This is the middle plate of a combat robot's spinning shell, which turns at up to 700 rpm. The origin is the spindle's axis, with x along the shell.
- It lies on a 34 mm flange and is clamped by a nut, 13 mm across flats, on an 8 mm stud. Two 4 mm dowels at (±9, 0) stand 1.4 mm above the flange and carry the torque; the nut must not sit on them.
- Two end plates, 104 mm wide, lie on top. M3 screws join them at (±36, 0), (±36, ±36) and (±45, ±18). They bend down 119 mm from the axis.
- Each end pulls outward with 136 N, acting 21 mm below this plate.
- A 3 mm lock pin passes at (45, 0).
- Members bolt on extras with M3, on the end plates' 9 mm hole grid.
- Mass under 100 g. Make two a year.

Because members want to bolt things on anywhere, the whole plate carries the 9 mm grid, 23 x 13 holes. At 3.8 mm they pass an M3 screw or the 3 mm lock pin with room to spare. A laser cuts all of them with the outline.

The pull acts below the plate, so it bends it. Just outside the flange 136 N x 21 mm meets a row of 13 holes, where 69.6 mm of metal is left. In 1.52 mm sheet that is about 106 MPa, and 5052-H32 yields at 193. This thickness also buries the dowels, which stand up 1.4 mm, so the nut bears on the plate alone. The weight comes to about 87 g.

The plate is 209 x 119 mm. It ends about 14 mm before the end plates bend down, and is a little wider than they are. The centre hole is 8.4 mm for the stud, and the dowel holes are 4.4 mm, so the shell drops on easily.

The part in build123d (millimetres):

```python
"""Deck."""

from build123d import *

PITCH = 9
GRID_HOLE = 3.8
SHEET = 1.52
DECK_GRID = (23, 13)  # rows along the rotor, holes across it
DECK_MARGIN = 5.5
DECK_CORNER = 2
DECK_CENTRE_HOLE = 8.4
DOWELS = ((-PITCH, 0), (PITCH, 0))
DOWEL_HOLE = 4.4


def grid(rows, columns):
    """The holes of a plate, about its middle."""
    return [((i - (rows - 1) / 2) * PITCH, (j - (columns - 1) / 2) * PITCH) for i in range(rows) for j in range(columns)]


def blank_size(counts, margin):
    return [(n - 1) * PITCH + 2 * margin for n in counts]


def deck_holes():
    wider = {(0, 0): DECK_CENTRE_HOLE} | {at: DOWEL_HOLE for at in DOWELS}
    return [(at, wider.get(at, GRID_HOLE)) for at in grid(*DECK_GRID)]


with BuildPart() as deck:
    with BuildSketch():
        RectangleRounded(*blank_size(DECK_GRID, DECK_MARGIN), DECK_CORNER)
        for size in (GRID_HOLE, DOWEL_HOLE, DECK_CENTRE_HOLE):
            with Locations(*[at for at, d in deck_holes() if d == size]):
                Circle(size / 2, mode=Mode.SUBTRACT)
    extrude(amount=SHEET)

result = deck.part
```
